This steel-clad floor panel needs an upper skin that takes compression and spreads the load of heels and castors. Datum: centre of the skin's upper face, z down.

- Lies on a glued board, 591.5 mm square and 25 mm thick.
- Enters a tray whose four springy walls lean outward by 4 degrees toward the top. Their inner faces are to stand 596.6 mm apart at z = 1.6 mm, and this part must hold them there within 0.2 mm, as that sets the panel's size.
- Must touch the walls metal to metal, to drain static charge.
- A thin floor covering is glued over the whole face, so nothing may stand above it.
- The panel carries 3.5 kN at any point over a 548 mm span.
- Quantity: 100,000 a year.

A flat sheet would meet the walls with a raw cut edge, so I turn the edges down into a shallow lid. Its rounded shoulders then bear on the walls, and one dimension, 596.6 mm over the bends, sets the panel's size.

The material is 0.8 mm galvanised DX51D from coil. With half the width working and 25.8 mm between the skins' middles, 3.5 kN puts about 77 MPa of compression in it on average.

The lips are 8 mm long beyond the bends. They lean in by 5 degrees, one more than the walls, so the lid slips into the tray and only its shoulders touch. The inside bend radius is 0.8 mm, one thickness. At their tips the lips still clear the board by about 1 mm.

The sheet is notched at the corners, so that the four lips fold without meeting. Two are bent in the die and two are folded afterwards.

The model, in OpenSCAD:

```openscad
// Top sheet. Lid, lips up: the tray's walls spring against its shoulders, metal on metal, which sizes the panel and earths the lid

$fn = 96;

MODULE = 600;                           // EN 12825 floor grid
JOINT = 0.2;                            // the gap between neighbours
PANEL_W = MODULE - JOINT;
COVER_T = 1.5;                          // vinyl
CORE_T = 25;                            // on a board
SHEET_T = 0.8;                          // that a steel tray and lid enclose
PANEL_T = COVER_T + CORE_T + 2 * SHEET_T;
EDGE_T = 0.6;
SIDE_SLOPE = 4;                         // neighbours meet only along the top edge
LIP_L = 8;
BEND_R = 0.8;
LIP_LEAD = 1;
BEND_OUT = BEND_R + SHEET_T;
TRAY_W = PANEL_W - 2 * (EDGE_T + (PANEL_T - BEND_OUT) * tan(SIDE_SLOPE) + BEND_OUT / cos(SIDE_SLOPE));
LID_W = TRAY_W + 2 * ((CORE_T - 2 * BEND_R) * tan(SIDE_SLOPE) - SHEET_T / cos(SIDE_SLOPE));

function on_bend(r, turn) = [r * sin(turn), BEND_OUT - r * cos(turn)];

// A strip of the steel skin that runs toward +x over the land, and bends up at x = 0.
module flange(angle, length, width, land = SHEET_T) {
    steps = ceil($fn * angle / 360);
    along = length * [cos(angle), sin(angle)];

    rotate([90, 0, 0])
        linear_extrude(width, center = true)
            polygon(concat(
                [[-land, 0]],
                [for (i = [0 : steps]) on_bend(BEND_OUT, angle * i / steps)],
                [on_bend(BEND_OUT, angle) + along, on_bend(BEND_R, angle) + along],
                [for (i = [steps : -1 : 0]) on_bend(BEND_R, angle * i / steps)],
                [[-land, SHEET_T]]
            ));
}

module lip() {
    translate([LID_W / 2, 0, 0])
        flange(90 + SIDE_SLOPE + LIP_LEAD, LIP_L, LID_W);
}

module lid() {
    union() {
        translate([-LID_W / 2, -LID_W / 2, 0])
            cube([LID_W, LID_W, SHEET_T]);
        for (turn = [0, 90, 180, 270])
            rotate([0, 0, turn])
                lip();
    }
}

lid();
```
